- Middle one of three coaxial wheels behind a robot's forearm; it turns a hollow shaft that bends the wrist.
- Datum: front face of the wheel behind it, distances forward.
- Pinion: 50 teeth, module 1.5, 20°, from 2 to 16, axis 90 mm away.
- Needle thrust cage 35 x 52 x 2 between the two wheels.
- Two 6806 bearings (30 x 42 x 7) from 18 to 32, inside the front wheel, whose rear face is at 18.
- Shaft: external spline, module 0.8, 29 teeth, Ø24.8, from 14 to 25. It enters blind from the front, and must pull out again.
- Another pinion's hub passes 59.5 mm from the axis.
- Peak torque 19 N m, about 2,460 rpm, in grease.
- No gear grinding. 300 a year.

The axes are 90 mm apart, so with 50 teeth on the pinion this wheel has 70. Its tips run at 54 mm radius, 5.5 mm clear of the passing hub. The teeth are 12 mm wide, from 3 to 15, inside the pinion's width and 3 mm short of the front wheel.

A Ø34.9 spigot at the rear centres the thrust cage, and a Ø54 face behind the teeth bears on it with 0.3 mm of play. In front, a Ø34 shoulder and a Ø30.01 seat take the two bearings' tight rings. A groove at 32 holds them with a snap ring.

The hub is broached for the shaft's spline. Its last 8 mm are opened to Ø25.4, a mouth that guides the 24.8 mm spline as it enters unseen.

Tooth load is light, 19 / 0.0525 = 360 N, so wear decides the steel: 16MnCr5, hobbed, case-hardened and polished. Only the bearing seats and the Ø54 face, on which the cage's needles roll, are ground.

The part in build123d (millimetres):

```python
"""Bend gear. Z is its axis and points forward; the brief's datum, the front face of the twist gear behind it, is at z = 158."""

import math
from dataclasses import dataclass, replace
from functools import cache
from build123d import *

WAYS = {"+X": (1, 0, 0), "-X": (-1, 0, 0), "+Y": (0, 1, 0), "-Y": (0, -1, 0), "+Z": (0, 0, 1), "-Z": (0, 0, -1)}
BEARINGS = {6004: (20, 42, 12), 6806: (30, 42, 7), 6808: (40, 52, 7), 6810: (50, 65, 7), 6900: (10, 22, 6), 6902: (15, 28, 7), 6912: (60, 85, 13)}  # ISO 15
CIRCLIPS = {10: (9.6, 1.1, 1, 1.8, 3.3), 15: (14.3, 1.1, 1, 2.2, 3.6), 30: (29, 1.6, 1.5, 2.3, 0), 40: (39, 1.6, 1.5, 2.3, 0), 50: (48.8, 1.6, 1.5, 2.3, 0)}
LEAD_IN = 0.5  # chamfer on seats and turned edges
SEAT = 0.01  # interference of a bearing's tight ring
EASE = 0.02  # play of its other ring, so that no bearing is pressed home through its balls
SPLINE_PLAY = 0.03  # between the flanks of a spline and its hub
MOTOR_THINNING = 0.1


def point(way, level, u=0, v=0):
    """The point at a level along an axis; u and v are the other two of x, y, z, in that order."""
    return Vector({"X": (level, u, v), "Y": (u, level, v), "Z": (u, v, level)}[way[-1]])


def facing(way, level=0, u=0, v=0):
    """The plane through that point which looks along the way."""
    return Plane(point(way, level, u, v), x_dir=point(way, 0, 1, 0), z_dir=WAYS[way])


def polar(radius, angle, centre=(0, 0)):
    return (centre[0] + radius * math.cos(math.radians(angle)), centre[1] + radius * math.sin(math.radians(angle)))


def oblong(u0, u1, v0, v1, radius=0):
    """Corners (u, v, radius) of a rectangle."""
    return ((u0, v0, radius), (u1, v0, radius), (u1, v1, radius), (u0, v1, radius))


def contour(steps, edge=LEAD_IN, inside=False):
    """The (r, z) of a stepped shaft or bore, with its outer corners chamfered."""
    start, *rest = steps
    side = -1 if inside else 1
    radii = [d / 2 for d, _ in rest]
    levels = [start, *(z for _, z in rest)]
    chain = []
    for k, r in enumerate(radii):
        for near, z, way in ((k - 1, levels[k], 1), (k + 1, levels[k + 1], -1)):
            step = side * (r - radii[near]) if 0 <= near < len(radii) else edge
            size = step if step < 1.2 * edge else edge
            chain += [(r - side * size, z), (r, z + way * size)][::way] if size > 0 and r else [(r, z)]
    return [spot for k, spot in enumerate(chain) if not k or math.dist(spot, chain[k - 1]) > 1e-6]


@dataclass(frozen=True)
class Blank:
    """A lathe piece: outer and inner contour as (r, z), and grooves as (diameter, from, width, shaft)."""
    outside: tuple
    inside: tuple = ()
    grooves: tuple = ()


def blank(outside, inside=None, grooves=(), edge=LEAD_IN):
    return Blank(tuple(contour(outside, edge)), tuple(contour(inside, edge, True)) if inside else (), grooves)


def journal(number, tight=True):
    """The seat for that bearing's inner ring."""
    return BEARINGS[number][0] + (SEAT if tight else -EASE)


def ring_groove(shaft, start):
    return ((CIRCLIPS[shaft][0], start, CIRCLIPS[shaft][1], shaft),)


@dataclass(frozen=True)
class Teeth:
    """Involute teeth, 20 degrees, from start to end along Z."""
    module: float
    count: int
    start: float = 0
    end: float = 0
    backlash: float = 0.03  # comes off each tooth's thickness

    @property
    def radius(self):
        return self.module * self.count / 2

    @property
    def tip(self):
        return self.module * (self.count + 2)

    @property
    def root(self):
        return self.module * (self.count - 2.5)

    @property
    def bore(self):
        """Of a hub with these teeth inside, before broaching."""
        return self.module * (self.count - 1.6)

    @property
    def relief(self):
        """Of the neck behind a spline."""
        return round(self.root - 0.15, 1)

    def half_angle(self, r):
        """Half a tooth's thickness at that radius, in degrees."""
        pressure = math.radians(20)
        roll = math.acos(min(self.radius * math.cos(pressure) / r, 1))
        return math.degrees((math.pi * self.module / 2 - self.backlash) / (2 * self.radius) + math.tan(pressure) - pressure - math.tan(roll) + roll)


TWIST_WHEEL = Teeth(1.5, 63, 146, 158, MOTOR_THINNING)
BEND_WHEEL = Teeth(1.5, 70, 161, 173, MOTOR_THINNING)
BEND_SPLINE = Teeth(0.8, 29, 0, 11)
BEND_MOUTH = (25.4, 16)
THRUST_CAGE = (35, 52, 2)  # between the twist gear and the bend gear, which so keep each other's bearings in their seats
THRUST_Y = TWIST_WHEEL.end + 0.3
BEND_WHEEL_BLANK = blank((THRUST_Y + 0.3, (THRUST_CAGE[0] - 0.1, THRUST_Y + THRUST_CAGE[2]), (54, BEND_WHEEL.start), (BEND_WHEEL.tip, BEND_WHEEL.end), (34, 176), (journal(6806), 194)),
                         (THRUST_Y + 0.3, (BEND_SPLINE.bore, 186), (BEND_MOUTH[0], 194)), ring_groove(30, 190))  # its mouth guides the shaft's spline as it enters


def outline(corners, plane=Plane.XY):
    """A sketch through corners (u, v) or (u, v, radius)."""
    with BuildSketch() as sketch:
        with BuildLine():
            Polyline(*[corner[:2] for corner in corners], close=True)
        make_face()
        for u, v, radius in (corner for corner in corners if len(corner) > 2 and corner[2]):
            fillet(sketch.vertices().sort_by_distance((u, v, 0))[0], radius)
    return plane * sketch.sketch


def prism(axis, start, end, corners, draft=0, mode=Mode.ADD):
    """Extrudes an outline along X, Y or Z; with draft it narrows toward the end."""
    plane = facing({"X": "+X", "Y": "-Y", "Z": "+Z"}[axis], start)
    along = point(axis, end - start).normalized()
    face = outline(corners, plane).face()
    face = face if face.normal_at().dot(along) > 0 else -face
    return extrude(face, abs(end - start), dir=along, taper=draft, mode=mode)


def revolved(profile, plane=Plane.XY, mode=Mode.ADD):
    """Revolves a closed profile of (r, z) about the plane's normal."""
    return revolve(outline(profile, Plane(plane.origin, plane.x_dir, -plane.y_dir)), Axis(plane.origin, plane.z_dir), mode=mode)


def solid_of(chain, plane=Plane.XY, mode=Mode.ADD):
    """Revolves an outer contour of (r, z), closed to the axis."""
    return revolved([(0, chain[0][1]), *chain, (0, chain[-1][1])], plane, mode)


def groove(d, start, width, outside):
    revolved(oblong(d / 2, outside / 2 + 0.1, start, start + width), mode=Mode.SUBTRACT)


def turned(blank):
    """A lathe piece with its grooves."""
    if blank.inside:
        revolved([*blank.outside, *blank.inside[::-1]])
    else:
        solid_of(blank.outside)
    for sizes in blank.grooves:
        groove(*sizes)


@cache
def gear_outline(teeth):
    foot = max(teeth.root / 2, teeth.radius * math.cos(math.radians(20)))
    radii = (foot, (foot + teeth.tip / 2) / 2, teeth.tip / 2 + 0.05)
    start, end = teeth.half_angle(foot), 360 / teeth.count - teeth.half_angle(foot)
    with BuildLine() as tooth:
        for side in (-1, 1):
            ThreePointArc(*[polar(r, side * teeth.half_angle(r)) for r in radii])
        Line(*[polar(radii[-1], side * teeth.half_angle(radii[-1])) for side in (-1, 1)])
        Polyline(*dict.fromkeys([polar(foot, start), polar(teeth.root / 2, start), polar(teeth.root / 2, end), polar(foot, end)]))
    with BuildSketch() as sketch:
        make_face([place * edge for place in PolarLocations(0, teeth.count) for edge in tooth.edges()])
    return sketch.sketch


def cut_teeth(teeth):
    with BuildSketch(Plane.XY.offset(teeth.start)) as gaps:
        Circle(teeth.tip / 2 + 1)
        add(gear_outline(teeth), mode=Mode.SUBTRACT)
    extrude(gaps.sketch, teeth.end - teeth.start, mode=Mode.SUBTRACT)


def spline_corners(spline):
    """The broached outline of a hub for that spline."""
    gap = replace(spline, backlash=spline.backlash - SPLINE_PLAY)
    low, high = spline.bore / 2 - 0.05, spline.tip / 2 + 0.15
    lean = (gap.half_angle(low) - gap.half_angle(high)) / (high - low)
    return [polar(r, 360 * k / spline.count + side * (gap.half_angle(gap.radius) + lean * (gap.radius - r)))
            for k in range(spline.count) for side, r in ((-1, low), (-1, high), (1, high), (1, low))]


def cut_spline_bore(spline, piece):
    prism("Z", piece.inside[0][1], piece.inside[-1][1], spline_corners(spline), mode=Mode.SUBTRACT)


def cut_keyway(key, piece):
    prism("Z", piece.inside[0][1], piece.inside[-1][1], oblong(0, key.roof, -key.width / 2, key.width / 2), mode=Mode.SUBTRACT)


piece = BEND_WHEEL_BLANK
teeth = BEND_WHEEL
key = None
spline = BEND_SPLINE

with BuildPart() as gear:
    turned(piece)
    cut_teeth(teeth)
    if key:
        cut_keyway(key, piece)
    if spline:
        cut_spline_bore(spline, piece)

result = gear.part
```
